The steered front wheel of a ride-on floor scrubber turns on an upright spindle, and this part holds the spindle's two bearings in the frame. Measured upward from the lower bearing's bottom face, the bearings (25 × 52 × 15 mm) occupy 0 to 15 and 61 to 76 mm; a 32 mm spacer stands between their inner rings. The part sits in a 65.25 mm hole in a 12 mm steel frame plate, between 38 and 50 mm. The floor is 256 mm below the datum, where the wheel brings 2,100 N upward and 1,000 N sideways. Wash water splashes it; 400 are needed a year.

The side push has a long lever: 1,000 N × 324.5 / 61 puts 5.3 kN on the lower bearing and 4.3 kN on the upper. Both outer rings therefore need full-width, tight seats. I bore them to 51.98 mm, 15 mm deep, from each end of a 76 mm long S235 tube.

Between them the bore narrows to 46 mm. That leaves a 3 mm shoulder for each outer ring and 7 mm of air round the spacer. The outside is a plain 65 mm, which drops into the plate with 0.25 mm of play and leaves 6.5 mm of wall over the bearings.

S235 welds readily to the frame. The plate meets the tube over the narrow bore, 23 mm from the lower seat and 11 mm from the upper, so the weld's heat isn't directly on a seat. Its shrinkage can still pull a seat out by more than the 0.03 mm that a tight bearing fit allows. Both seats therefore stay at 51.5 mm until the tube is welded into its plate, and are bored to the drawn 51.98 mm afterwards. S235 rusts where wash water splashes it, so the tube is painted with the frame, its seats masked. Half-millimetre lead-ins at both mouths start the bearings straight.

The part in FreeCAD (millimetres):

```python
"""Head tube."""

import FreeCAD as App
import Part
from FreeCAD import Vector

HEAD_Z = (256, 332)
HEAD_D = 65


def spun(profile):
    """A round piece from its half section."""
    points = [Vector(x, 0, z) for x, z in profile]
    face = Part.Face(Part.makePolygon(points + points[:1]))
    return face.revolve(Vector(0, 0, 0), Vector(0, 0, 1), 360)


d = HEAD_D
z = HEAD_Z
seat = 51.98
width = 15
waist = 46
lead = 0.5

length = z[1] - z[0]

outer = [
    (d / 2 - lead, 0),
    (d / 2, lead),
    (d / 2, length - lead),
    (d / 2 - lead, length),
]
inner = [
    (seat / 2 + lead, 0),
    (seat / 2, lead),
    (seat / 2, width),
    (waist / 2, width),
    (waist / 2, length - width),
    (seat / 2, length - width),
    (seat / 2, length - lead),
    (seat / 2 + lead, length),
]

result = spun([*outer, *reversed(inner)])
Part.show(result)
```
